An M12 bolt draws two hollow steel beams together on a transformer's yoke. In one beam it needs a thread that can't dent the thin wall.

- The beam is 110 high and 60 deep outside, with walls 5 thick. Its inner wall has a round hole of 80 with a bevelled edge, and the part is fixed there for good.
- Its face lies flush with the wall and bears on a glass-epoxy board, which has a slot 18 × 48 round the bolt and should see less than 10 MPa.
- The bolt's axis is 10 mm from the hole's centre, square to the face.
- Bolt pull: 19 kN, held for decades, with a 100 Hz hum.
- Nothing can be reached inside the beam after assembly.
- 1200 a year.

The pull should go straight from thread to board, without bending the beam's wall. A thick disc does that: laser-cut from 15 mm S235 plate, which welds well to the beam.

At 79.5 across, it leaves a 0.25 mm root gap all round in the hole. Less the board's slot, 4170 mm² bears: 19,000 / 4170 = 4.6 MPa on average. But the bolt pulls 10 mm off centre. If the weld gives no help, the pressure at the disc's nearest edge is about 1 + 8 × 10 / 79.5 = 2.0 times as high: 9.2 MPa, under the limit but only just.

The 15 mm thickness gives the M12 thread 1.25 diameters of engagement, so no nut is needed inside the beam. The thread runs right through and sits 10 mm off centre. The disc is welded in without its hole, so it can lie at any angle. The hole is drilled and the thread cut after welding, so heat and spatter can't spoil it and its position is taken from the finished beam.

The model, in CadQuery:

```python
"""Yoke boss. Its face, z = 0, lies flush in the beam's inner wall and bears on the clamp board."""

import cadquery as cq

ROOT_GAP = 0.5
YOKE_BOLT_M = 12
YOKE_BOLT_OFF = 10  # from the beam's centre line, away from the coils
YOKE_BOSS_HOLE, YOKE_BOSS_T = 80, 15  # the bolt's boss spans a front beam's inner wall nearly from corner to corner

boss = (
    cq.Workplane("XY")
    .circle((YOKE_BOSS_HOLE - ROOT_GAP) / 2)
    .moveTo(YOKE_BOLT_OFF, 0)
    .circle(YOKE_BOLT_M / 2)  # ISO M12
    .extrude(YOKE_BOSS_T)
)

result = boss
```
